A fan rotor of 6.6 kg hangs on this piece, which turns at 1,250 rpm; the motor's torque reaches the wheel by another way, so only weight, up to 120 N of axial force and bearing friction act here. From the hub end, a steel hub bored 20 H7 takes the first 28 mm, then come a 6204 bearing to 42 mm, a loose sleeve of 20.2 mm bore to 102, a second 6204 to 116, a 2 mm support ring and a DIN 471 retaining ring for 20 mm. A wave spring preloads the bearings: it presses the second one's outer ring towards the hub end with 200 N, and the sleeve passes this on to the first. The rotor is pressed through both bearings with the far end leading, a fixed cap begins at 128 mm, and 4,000 a year are to be made.

Loads are light, so the bearings' 20 mm bore sets the diameter. C45 is turned, hardened and tempered, then ground on three seats.

Each seat has its own fit, stepping down towards the end that enters first:
- Hub: 20.05 mm, a press fit over 28 mm that holds far more than 120 N.
- Front bearing: 20.01 mm, lightly tight so that the inner ring does not creep.
- Rear bearing: 19.98 mm, a sliding fit, so that the preload can settle.

Between them the shaft is 19.5 mm. The front ring therefore meets a tight fit only on the last stretch. The front and rear seats each run 2 mm under the sleeve and centre it.

The ring groove is 19 mm across and 1.3 mm wide, with its far side 119.2 mm from the hub end. The shaft ends at 123 mm, 5 mm clear of the cap. Chamfers of 1 mm lead both ends in.

CAD program (build123d, mm):

```python
"""Shaft, built about z: the hub end is at z = -76, and +z points to the far end."""

from build123d import *

HUB_FRONT = -76
SHAFT_D = 20
BEARING_W = 14
FRONT_BEARING = -48
REAR_BEARING = 26
HUB_SEAT_D, FRONT_SEAT_D, WAIST_D, REAR_SEAT_D, SHAFT_END, CHAMFER = 20.05, 20.01, 19.5, 19.98, 47, 0.5
FRONT_BACK = FRONT_BEARING + BEARING_W
REAR_BACK = REAR_BEARING + BEARING_W
SUPPORT_T = 2
SHAFT_RING_T, SHAFT_GROOVE_D, SHAFT_GROOVE_W = 1.2, 19, 1.3
SHAFT_RING = REAR_BACK + SUPPORT_T
SHAFT_GROOVE = SHAFT_RING + SHAFT_RING_T - SHAFT_GROOVE_W
SPACER_SEAT = 2


def rounded(*corners):
    """A face from corners (x, y) or (x, y, radius)."""
    with BuildSketch() as face:
        Polygon(*[c[:2] for c in corners], align=None)
        for x, y, radius in (c for c in corners if len(c) == 3):
            fillet(face.vertices().sort_by_distance((x, y, 0))[0], radius)
    return face.sketch


def turned(*corners, arc=360):
    """A body of revolution from corners (r, z) or (r, z, radius)."""
    with BuildPart() as body:
        with BuildSketch(Plane.XZ):
            add(rounded(*corners))
        revolve(axis=Axis.Z, revolution_arc=arc)
    return body.part


def ring(bore, outside, z, height):
    return turned((bore / 2, z), (outside / 2, z), (outside / 2, z + height), (bore / 2, z + height))


SHAFT_STEPS = ((HUB_SEAT_D, HUB_FRONT, FRONT_BEARING), (FRONT_SEAT_D, FRONT_BEARING, FRONT_BACK + SPACER_SEAT),
               (WAIST_D, FRONT_BACK + SPACER_SEAT, REAR_BEARING - SPACER_SEAT), (REAR_SEAT_D, REAR_BEARING - SPACER_SEAT, SHAFT_END))

with BuildPart() as shaft:
    add(turned((0, HUB_FRONT), *[(d / 2, z) for d, *span in SHAFT_STEPS for z in span], (0, SHAFT_END)))
    ends = shaft.faces().sort_by(Axis.Z)
    chamfer(ends[0].edges() + ends[-1].edges(), 2 * CHAMFER)
    add(ring(SHAFT_GROOVE_D, 2 * SHAFT_D, SHAFT_GROOVE, SHAFT_GROOVE_W), mode=Mode.SUBTRACT)

result = shaft.part
```
